This is the fixed part of an 80 mm fan that also props up a perforated top. 500,000 a year.

z = 0 lies 3 mm below its four mounting points, on a 71.5 mm square: two on one diagonal take 2.2 mm screws, the others have pegs, 2.3 mm thick and 2.5 high. The top rests on it at z = 17.5, with up to 100 N.

The rotor, 80 mm across its blades, turns at 1,500 rpm between z = 6.1 and 14.5. Its 2 mm shaft runs in a bronze bush, 5 mm outside, z = 3.2 to 10.2, whose bore must not be squeezed. Below the bush a 4.6 mm retaining washer turns at z = 1.6 to 1.9, and a 14 mm film, 0.2 thick, closes the bottom. A stator with a 7.6 mm bore is glued on from z = 7.7 up. A 35 mm board, bore 8.2, lies at z = 3, with a 2 mm locating hole at (-10, 0). Two 1 mm leads drop from it at y = 15.4 and leave towards +y; a tug must not reach the solder.

The load on the top goes through four ears to the mounting points. With 25 N each, 7.8 mm out from the ring, an ear 8 mm wide and 2 mm thick sees 25 x 7.8 / 5.3 = 37 MPa. That is too close to what ABS stands, so the frame is moulded in PBT with 30% glass, which also keeps its shape round the rotor.

The ring is 82.4 mm in bore, 1.2 mm clear of the blades, and runs up to z = 17.5. Four struts carry the base and the bearing tube, which is stepped outside to seat the board and the stator.

A plain press fit would squeeze the bush. I leave the tube 0.1 mm wide and add six small ribs that grip by 0.07 mm and crush instead.

One strut is widened to 6.8 mm, with a channel underneath for the leads. Where they leave, a notch 1.8 mm wide pinches the pair, 2 mm across. That alone does not keep a tug from the solder: soft insulation squeezed by a tenth presses with some 2 MPa on about 0.5 x 3.6 mm of each wall, or 3.6 N, and at a friction of 0.4 the two walls hold 2 x 0.4 x 3.6 = 2.9 N. So a bead of polyamide hot-melt glue, laid from below once the leads are in, fixes them in the last 10 mm of the channel, where it sets against the step behind the notch. It wets the outer half of each lead, 2 x 1.57 x 10 = 31 mm2, and rather more of the channel. At a cautious 1 MPa that holds 31 N, and I take a hard tug on such thin leads as 20 N. A small peg locates the board.

The part in CadQuery (millimetres):

```python
"""Fan frame."""

import math
import cadquery as cq

TOP = 22
WALL = 2
DRAFT = 1
PLAY = 0.2
ROOT = 0.5
BOSS_TOP = 7
SCREW_HOLE = 2.7
PEG_H = 2.5
SHEET = 0.5
BED = TOP - SHEET
ROTOR = 80
FAN_HOLES, FAN_Z, EAR = 71.5, 4, 8  # holes on the 71.5 square of 80 mm fans
THROAT, RING, BASE, STRUT, STRUTS, KEY, KEY_AT = ROTOR + 2.4, 1.6, 26, 3, 4, 1.6, (-10, 0)
CHANNEL, CHANNEL_H, SHELF_FROM, NOTCH = 3.6, 1, 18, 1.8  # the leads run under a shelf in one strut; the notch in the ring squeezes them
GLUE = 0.1
BEARING, BEARING_L, BEARING_Z, TUBE, GRIP, CRUSH_RIBS, CRUSH_R = 5, 7, 3.2, 7.6, 0.07, 6, 0.3  # the ribs grip the bearing
SHOULDER_BORE, SHOULDER_Z, RECESS, DRIVER_SEAT = 3, 2.2, 6, 9.4
SEAL = 14
SEAL_T = 0.2
STACK_Z = 7.7
DRIVER_BORE = 8.2
DRIVER_Z = 3
FAN_H = BED - FAN_Z
FLANGE = BOSS_TOP - FAN_Z
TUBE_TOP = BEARING_Z + BEARING_L
LEAN = math.tan(math.radians(0.75))  # draft of the fans' walls


def turned(*points):
    """A round body about z, from its section as (radius, z)."""
    return cq.Workplane("XZ").polyline(points).close().revolve(360, (0, 0, 0), (0, 1, 0))


throat, bore, spigot, neck = THROAT / 2, (BEARING + PLAY / 2) / 2, (TUBE - GLUE) / 2, (DRIVER_BORE - PLAY) / 2

# struts, and ears on the diagonals
strut_from = BASE / 2 - WALL
strut_l = throat + RING / 2 - strut_from
struts = (
    cq.Workplane("XY")
    .polarArray(strut_from + strut_l / 2, 0, 360, STRUTS)
    .rect(strut_l, STRUT)
    .extrude(WALL)
)
lead_strut = cq.Workplane("XY", origin=(0, strut_from, 0)).box(
    CHANNEL + 2 * RING, strut_l, WALL, centered=(True, False, False)
)
ear_section = (
    cq.Sketch()
    .slot(FAN_HOLES * math.sqrt(2), EAR, 45)
    .slot(FAN_HOLES * math.sqrt(2), EAR, 135)
    .circle(throat + RING / 2, mode="s")
    .rarray(FAN_HOLES, FAN_HOLES, 2, 2)
    .circle(SCREW_HOLE / 2, mode="s")
    .reset()
)
ears = cq.Workplane("XY", origin=(0, 0, FLANGE)).placeSketch(ear_section).extrude(WALL)

# ring
ring = turned(
    (throat, 0), (throat + RING, 0), (throat + RING, FLANGE), (throat + RING - (FAN_H - FLANGE) * LEAN, FAN_H),
    (throat + (FAN_H - WALL) * LEAN, FAN_H), (throat, WALL),
)

# base and bearing tube, with steps for the driver board and the stator
tube = turned(
    (SEAL / 2 + PLAY, 0), (BASE / 2, 0), (BASE / 2, WALL), (DRIVER_SEAT / 2, WALL), (DRIVER_SEAT / 2, DRIVER_Z),
    (neck + (STACK_Z - DRIVER_Z) * LEAN, DRIVER_Z), (neck, STACK_Z), (spigot, STACK_Z), (spigot, TUBE_TOP),
    (bore + ROOT / 2, TUBE_TOP), (bore, TUBE_TOP - ROOT), (bore, BEARING_Z), (SHOULDER_BORE / 2, BEARING_Z),
    (SHOULDER_BORE / 2, SHOULDER_Z), (RECESS / 2, SHOULDER_Z), (RECESS / 2, SEAL_T), (SEAL / 2 + PLAY, SEAL_T),
)
ribs = (
    cq.Workplane("XY", origin=(0, 0, BEARING_Z))
    .polarArray((BEARING - GRIP) / 2 + CRUSH_R, 30, 360, CRUSH_RIBS)
    .circle(CRUSH_R)
    .extrude(BEARING_L - ROOT - PLAY)
)
key = cq.Workplane("XY", origin=(*KEY_AT, WALL)).circle(KEY / 2).extrude(PEG_H, taper=DRAFT)

frame = ring.union(struts).union(lead_strut).union(ears).union(tube).union(ribs).union(key)

# the leads' way; hot-melt glue fixes them in the channel's last 10 mm, behind the notch
channel = cq.Workplane("XY", origin=(0, BASE / 2, 0)).box(
    CHANNEL, throat - WALL - BASE / 2, CHANNEL_H, centered=(True, False, False)
)
notch = cq.Workplane("XY", origin=(0, throat, 0)).box(NOTCH, 3 * WALL, CHANNEL_H, centered=(True, True, False))
opening = cq.Workplane("XY", origin=(0, BASE / 2, 0)).box(
    CHANNEL, SHELF_FROM - BASE / 2, WALL, centered=(True, False, False)
)

result = frame.cut(channel).cut(notch).cut(opening)
```
